- Front of a drive-bay filler: finger grip, air inlet and latch housing. Fingers pull it with 30 N.
- Datum: front face, at its centre; left and down negative.
- Bay: 76.3 x 15.8 mm at least.
- Latch slider, put in from the rear, moves 5.4 mm right. At rest its head spans x = -35.9 to -29.2, is 10.8 mm high and starts 4.1 mm deep. Two prongs, 1.9 mm high at z = ±2.8, leave the left side. Its button spans x = -15 to -7, is 10.7 mm high and starts 2.05 mm deep.
- Spring, 5 mm outside and 16 mm free, lies 8 mm deep and pushes right from x = -13.5. It needs 12.7 mm at rest. A peg inside it, 1.8 mm high, passes the seat by 4.2 mm when pinched.
- A steel sheet closes the rear at 16.8 mm. Its edge springs reach forward to 10.5 mm deep, 7.3 mm from mid-height. A clip on its top edge, 3.75 mm wide at x = 2.4, hooks down 11.8 mm deep, to 6.8 mm above mid-height.
- Three 3 mm studs arrive from behind at x = -33, 6.5 and 33.7. Films 0.25 mm thick hide their ends.
- V-0; two side slides at most; 200,000 a year.

Latch, sheet and studs enter from the rear, so the bezel is a PC-ABS V0 moulding, hollow from behind and drawn front to back. It is 76 x 15.5 mm, and steps in by 0.4 mm at 9.5 mm deep to make room for the sheet's springs.

Two notches, 6.2 mm deep, leave a centre block to pinch. The button shows in the left one. In the right one a fixed lip overhangs by 2.1 mm. Under the overlay's recess it is 1.0 mm thick, and 30 N at its tip gives 27 MPa. Near the top and bottom the lip's back is undercut, so the mould needs two side slides, the most allowed; the upper one also forms the pocket for the sheet's clip. Both notches open to the rear for air.

The left wall stops the slider's head, and a cross wall stops the button after 5.4 mm. Two rails carry the prongs. The cross wall also seats the spring. A ramp squeezes the spring by 3.3 mm on its way in, and a 2.5 mm slot lets the peg through.

Sleeves round the middle and right studs locate the tub with 0.1 mm of play. Sunk seats take the stud heads, under shallow recesses for cover films.

CAD program (FreeCAD, mm):

```python
"""Bezel."""

import FreeCAD as App
import Part
from FreeCAD import Vector
from math import radians, tan

NOTCH_Y = 6.2
STEP_Y = 9.5
WEB_Y = 16.8
DRAFT, FINE_DRAFT = 1, 0.5
SLOPE = tan(radians(DRAFT))
PLAY = 0.25
WIDTH, HEIGHT, CORNER_R, EDGE_R = 76, 15.5, 0.6, 0.3
STEP, NECK_CHAMFER = 0.4, 0.7
STEP_CHAMFER = 0.25  # leads the bezel past the bay's edge
NECK_X, NECK_Z = WIDTH / 2 - STEP, HEIGHT / 2 - STEP
LEFT_NOTCH, RIGHT_NOTCH = (-28, -9.2), (13.5, 29.5)
LIP_X, LIP_T = 15.7, 1.3
FACE_T, THIN_FACE_T = 2.6, 1.8
ROOM_W, ROOM_H, ROOM_R, RIB, PRONG_SLOT = 72.2, 11.7, 0.5, 1.2, 2.7  # inside, at the rear
GUIDE_Y = 3.85  # crest of the two rails on which the barb slides
SEAT_WALL, SEAT_W, SEAT_DEPTH, PEG_SLOT = 1.7, 5.8, 0.8, 2.5  # wall that carries the spring
SEAT_RAMP = (4, 6)  # rise and run of the ramp that squeezes the spring as the latch is put in
GATE_X, GATE_NOTCH = -4, (6, 2)  # notch in the step, underneath, at the gate on the neck
CATCH_Y, CATCH_W, CATCH_L, CATCH_DEPTH = 11.6, 4.6, 1.4, 0.6  # pocket for the shield's clip, depth
FRAME = 0.7
RECESS = 0.3
FILM_R = 0.5
FACES = {"left": (-WIDTH / 2, LEFT_NOTCH[0]), "centre": (LEFT_NOTCH[1], LIP_X), "right": (RIGHT_NOTCH[1], WIDTH / 2)}
STUD_X = (-33, 6.5, 33.7)
STUD_HOLE = 2.85
LEAD_IN = 0.4
SLEEVES = {STUD_X[1]: 5.4, STUD_X[2]: 6.2}  # outside diameters
HEAD_SEAT_D = 5.5
HEAD_SEAT_Y = 1.6
STROKE = 5.4
BUTTON_X = (-15, -7)
BUTTON_WALL = 1.5
BUTTON_Y = (THIN_FACE_T + PLAY, WEB_Y - PLAY)
BARB_H = 7.5
PRONG = 1.9
HEAD_X = -29.2
STOP_X = BUTTON_X[1] + STROKE  # face of the wall that stops the button
SPRING_Y = 8
SPRING_D = 5
SPRING_X = (BUTTON_X[0] + BUTTON_WALL, STOP_X + SEAT_DEPTH)
FINGER_PITCH = 4.85
CLIP_X = FINGER_PITCH / 2
PRONG_Z = (BARB_H - PRONG) / 2


def edges_at(shape, y):
    """The edges whose centre lies in the cross plane at y"""
    return [edge for edge in shape.Edges if abs(edge.CenterOfMass.y - y) < 1e-4]


def make_block(sections, x=0, z=0):
    """A block between two cross planes; each section is (y, width, height)"""
    (y1, w1, h1), (y2, w2, h2) = sorted(sections)
    return Part.makeWedge(
        x - w1 / 2, y1, z - h1 / 2, z - h2 / 2, x - w2 / 2,
        x + w1 / 2, y2, z + h1 / 2, z + h2 / 2, x + w2 / 2,
    )


def make_drafted(base_y, end_y, width, height, draft, x=0, z=0):
    """A block that narrows from base_y to end_y; its size is given at base_y"""
    spread = 2 * abs(end_y - base_y) * tan(radians(draft))
    return make_block([(base_y, width, height), (end_y, width - spread, height - spread)], x, z)


def make_rounded(base_y, end_y, width, height, radius, x=0):
    """A drafted block with rounded corners; its size is given at base_y"""
    lean = abs(end_y - base_y) * SLOPE
    flat_w, flat_h = width - 2 * radius, height - 2 * radius
    parts = [
        make_block([(base_y, flat_w, height), (end_y, flat_w, height - 2 * lean)], x),
        make_block([(base_y, width, flat_h), (end_y, width - 2 * lean, flat_h)], x),
    ]
    (y1, r1), (y2, r2) = sorted([(base_y, radius), (end_y, radius - lean)])
    corner = Part.makeCone(r1, r2, y2 - y1, Vector(0, 0, 0), Vector(0, 0, 1), 90)
    corner = corner.rotated(Vector(0, 0, 0), Vector(1, 0, 0), -90)
    for i, (side_x, side_z) in enumerate([(1, -1), (-1, -1), (-1, 1), (1, 1)]):
        turned = corner.rotated(Vector(0, 0, 0), Vector(0, 1, 0), 90 * i)
        parts.append(turned.translated(Vector(x + side_x * flat_w / 2, y1, side_z * flat_h / 2)))
    return parts[0].multiFuse(parts[1:]).removeSplitter()


def make_slab(outline, half):
    """An outline in x and y, extruded by half to each side"""
    points = [Vector(x, y, -half) for x, y in outline]
    return Part.Face(Part.makePolygon(points + points[:1])).extrude(Vector(0, 0, 2 * half))


def make_rib(left, right, thickness, crest_y, draft, z=0):
    """A rib that stands on the floor at FACE_T; its size is given at the crest"""
    height = crest_y - FACE_T
    spread = 2 * height * tan(radians(draft))
    return make_block(
        [(FACE_T, right - left + spread, thickness + spread), (crest_y, right - left, thickness)],
        (left + right) / 2,
        z,
    )


def make_bezel_core():
    """The rooms inside the bezel, all open to the rear"""
    wide, lean = ROOM_W / 2, (WEB_Y - NOTCH_Y) * SLOPE
    duct = (RIGHT_NOTCH[0] - lean, RIGHT_NOTCH[1] + lean)
    stop = STOP_X + (WEB_Y - BUTTON_Y[0]) * SLOPE
    # The first room runs into the second
    rooms = [(-wide, BUTTON_X[0], FACE_T), (LEFT_NOTCH[0] - 2 * lean, stop, THIN_FACE_T),
             (stop + SEAT_WALL, duct[0] - RIB, FACE_T), (duct[1] + RIB, wide, FACE_T)]
    seat_l = WEB_Y - SPRING_Y + SPRING_D / 2 + PLAY
    core = [
        make_rounded(WEB_Y, floor, right - left, ROOM_H, ROOM_R, (left + right) / 2)
        for left, right, floor in rooms
    ]
    # Air duct behind the right notch
    core.append(make_drafted(WEB_Y, NOTCH_Y, duct[1] - duct[0], ROOM_H, DRAFT, sum(duct) / 2))
    # Slots in the left wall, for the two prongs
    for z in (-PRONG_Z, PRONG_Z):
        core.append(make_drafted(WEB_Y, GUIDE_Y, 2 * (WIDTH - ROOM_W), PRONG_SLOT, FINE_DRAFT, -wide, z))
    # Groove in which the spring's end sits
    core.append(
        make_drafted(WEB_Y, WEB_Y - seat_l, 2 * (SEAT_DEPTH + seat_l * SLOPE), SEAT_W, DRAFT, STOP_X)
    )
    return core[0].multiFuse(core[1:]).removeSplitter()


lean = NOTCH_Y * SLOPE
bezel = make_rounded(STEP_Y, 0, WIDTH, HEIGHT, CORNER_R)
bezel = bezel.makeChamfer(STEP_CHAMFER, edges_at(bezel, STEP_Y))
# Finger notches, and the lip of the centre block
a, b = LEFT_NOTCH
left_notch = [(a - lean, 0), (b + lean, 0), (b, NOTCH_Y), (a, NOTCH_Y)]
a, b = RIGHT_NOTCH
right_notch = [(LIP_X, 0), (b + lean, 0), (b, NOTCH_Y), (a, NOTCH_Y), (a + (NOTCH_Y - LIP_T) * SLOPE, LIP_T),
               (LIP_X, LIP_T)]
for outline in (left_notch, right_notch):
    bezel = bezel.cut(make_slab(outline, HEIGHT))
bezel = bezel.makeFillet(EDGE_R, edges_at(bezel, 0))
# Neck, under the shield's flanges
neck = make_rounded(STEP_Y, WEB_Y, 2 * NECK_X, 2 * NECK_Z, CORNER_R + STEP)
neck = neck.makeChamfer(NECK_CHAMFER, edges_at(neck, WEB_Y))
bezel = bezel.fuse(neck).removeSplitter().cut(make_bezel_core())
# Rails under the prongs
for z in (-PRONG_Z, PRONG_Z):
    bezel = bezel.fuse(make_rib(-ROOM_W / 2, HEAD_X, RIB, GUIDE_Y, DRAFT, z)).removeSplitter()
# Two ribs back the spring's seat and ramp up to it; the peg passes between them
sleeve_l = WEB_Y - FACE_T
bezel = bezel.fuse(make_rib(STOP_X + SEAT_WALL, STUD_X[1], SPRING_D, WEB_Y, FINE_DRAFT)).removeSplitter()
peg_slot_l = STUD_X[1] - STOP_X
bezel = bezel.cut(
    make_drafted(WEB_Y, FACE_T, peg_slot_l, PEG_SLOT, FINE_DRAFT, STOP_X - SEAT_DEPTH + peg_slot_l / 2)
)
seat, (rise, run) = SPRING_X[1], SEAT_RAMP
bezel = bezel.cut(
    make_slab([(STOP_X, WEB_Y - run), (seat, WEB_Y - run), (seat + rise, WEB_Y), (STOP_X, WEB_Y)], SEAT_W / 2)
)
# Sleeves that locate the middle and right studs, with 0.1 of play
flare = sleeve_l * tan(radians(FINE_DRAFT))
bezel = bezel.fuse(
    make_rib(STUD_X[1] - RIB / 2, STUD_X[1] + RIB / 2, ROOM_H, WEB_Y, FINE_DRAFT)
).removeSplitter()
for x, d in SLEEVES.items():
    rear, forward = Vector(x, WEB_Y, 0), Vector(0, -1, 0)
    sleeve = Part.makeCone(d / 2, d / 2 + flare, sleeve_l, rear, forward)
    if x == STUD_X[2]:
        sleeve = sleeve.rotated(rear, forward, 90)  # buries the seam in the side wall
    bezel = bezel.fuse(sleeve).removeSplitter()
    bezel = bezel.cut(Part.makeCone(STUD_HOLE / 2 + flare, STUD_HOLE / 2, sleeve_l, rear, forward))
    bezel = bezel.cut(
        Part.makeCone(STUD_HOLE / 2 + flare + LEAD_IN, STUD_HOLE / 2, flare + LEAD_IN, rear, forward)
    )
bezel = bezel.cut(
    Part.makeBox(CATCH_W, CATCH_L, 2 * CATCH_DEPTH,
                 Vector(CLIP_X - CATCH_W / 2, CATCH_Y - CATCH_L / 2, NECK_Z - CATCH_DEPTH))
)
bezel = bezel.cut(
    Part.makeBox(GATE_NOTCH[0], GATE_NOTCH[1], STEP,
                 Vector(GATE_X - GATE_NOTCH[0] / 2, STEP_Y - GATE_NOTCH[1], -NECK_Z - STEP))
)
# Overlay recesses, and seats for the stakes
for a, b in FACES.values():
    film = Part.makeBox(b - a - 2 * FRAME, RECESS, HEIGHT - 2 * FRAME, Vector(a + FRAME, 0, FRAME - HEIGHT / 2))
    bezel = bezel.cut(film.makeFillet(FILM_R, edges_at(film, RECESS / 2)))
for x in STUD_X:
    front, inward = Vector(x, 0, 0), Vector(0, 1, 0)
    bezel = bezel.cut(Part.makeCylinder(HEAD_SEAT_D / 2, HEAD_SEAT_Y, front, inward))
    bezel = bezel.cut(Part.makeCylinder(STUD_HOLE / 2, FACE_T, front, inward))

result = bezel.removeSplitter()
Part.show(result)
```
